Rain must not get in where the mast stands on the robot's roof. The joint needs a seal, 150 a year.

Take the middle of the mast's foot as datum. The foot is a flat plate with straight sides and round ends, 437 mm long and 154 mm wide; the centres of its ends lie 283 mm apart. Its underside is 2 mm above the roof, a distance fixed by twelve metal sleeves of 8 mm diameter. Their centres follow a line 64 mm from the plate's centreline and from the centres of its ends: four along each side and two round each end. The sleeves stand in 9.5 mm holes in the roof, which leave it play to grow in the sun. Screws run up through the sleeves into threads that go right through the foot, and cables and pillars pass further in, so all of these holes must end up on the dry side. The pillars' screws come down through the foot from above. These and the sleeves' screws are bedded in a sealant that doesn't set.

The seal should not show beyond the foot. It goes on before the roof is brought up from below, and then stays still, in sun and rain.

One closed ring outside all the screws keeps rain that comes in under the foot's edge away from every hole, with no small seals at each sleeve. It can't stop rain that runs down the screws from the foot's top; only their sealant does that, so it must not be left out. The sleeves reach 68 mm from the centreline and the foot's edge lies at 77 mm, so there are 9 mm to work in. The band takes 8 of them: it starts 0.3 mm inside the foot's edge, where it does not show, and clears the sleeves by 0.7 mm. The roof's holes round the sleeves reach 68.75 mm, or 69.5 mm when the roof has moved by all their play, so they run a little way under the band; at least 7.2 mm of it still seals outside them.

That makes the ring 436.4 by 153.4 mm outside and 420.4 by 137.4 mm inside, with full round ends and no corners where the squeeze would change.

The foam is 3 mm thick. The sleeves stop the joint at 2 mm, so it is squeezed by a third however hard the screws are tightened. I cut it by laser from self-adhesive sheet; it sticks to the foot and stays there while the roof comes up.

The model, in OpenSCAD:

```openscad
// Foot gasket. The middle of the mast's foot lies at x = 0, y = -22.5; the face at z = 3 sticks to the foot.

$fn = 256;

GASKET_T = 3;
PLINTH_X = 81;
PLINTH_NOSE = -245;
PLINTH_TAIL = 200;
GASKET_W = 8;
FOOT_INSET = 4;

module foot_plan(inset) {
    hull()
        for (y = [PLINTH_NOSE + PLINTH_X, PLINTH_TAIL - PLINTH_X])
            translate([0, y])
                circle(r = PLINTH_X - FOOT_INSET - inset);
}

module gasket() {
    linear_extrude(height = GASKET_T)
        difference() {
            foot_plan(0.3);
            foot_plan(0.3 + GASKET_W);
        }
}

gasket();
```
